Bolts of M5 and M6 pass through the 40 mm height of an 80 × 40 mm aluminium tube with 3 mm walls, and would squeeze it flat when tightened to 5 kN. Design one insert for both sizes that carries this clamp force past the tube's hollow: it enters through a 10.1 mm hole in the top wall, the bottom wall has only the bolt's own hole of 5.5 or 6.6 mm, and flat plates or feet are bolted down on the top. An aircraft has 44 such places, so 88 are needed a year.

The insert has to stand on the inside of the bottom wall and end level with the top face. That makes it 40 − 3 = 37 mm long. A plate bolted on top then bears on tube and bush together.

I part it from drawn 6061-T6 tube, 10 mm outside, which leaves 0.1 mm of play in the hole. A 7 mm bore passes both bolts, so there is one part to stock. It is also wider than either hole in the bottom wall, so the whole end face is supported.

The leading end has a 0.3 mm chamfer to find the hole. The ring left inside that chamfer is the weakest place: 31 mm², so 5 kN gives 160 MPa, against a yield of about 240 MPa. The other end stays square for the greatest bearing area.

The model, in CadQuery:

```python
"""Small bush."""

import cadquery as cq

ARM_H = 40
ARM_WALL = 3
SMALL_BUSH = (10, 7)
BUSH_LEAD = 0.3

d, bore = SMALL_BUSH
length = ARM_H - ARM_WALL

result = (
    cq.Workplane("XY")
    .circle(d / 2)
    .circle(bore / 2)
    .extrude(length)
    .faces("<Z")
    .edges(cq.selectors.RadiusNthSelector(-1))
    .chamfer(BUSH_LEAD)
)
```
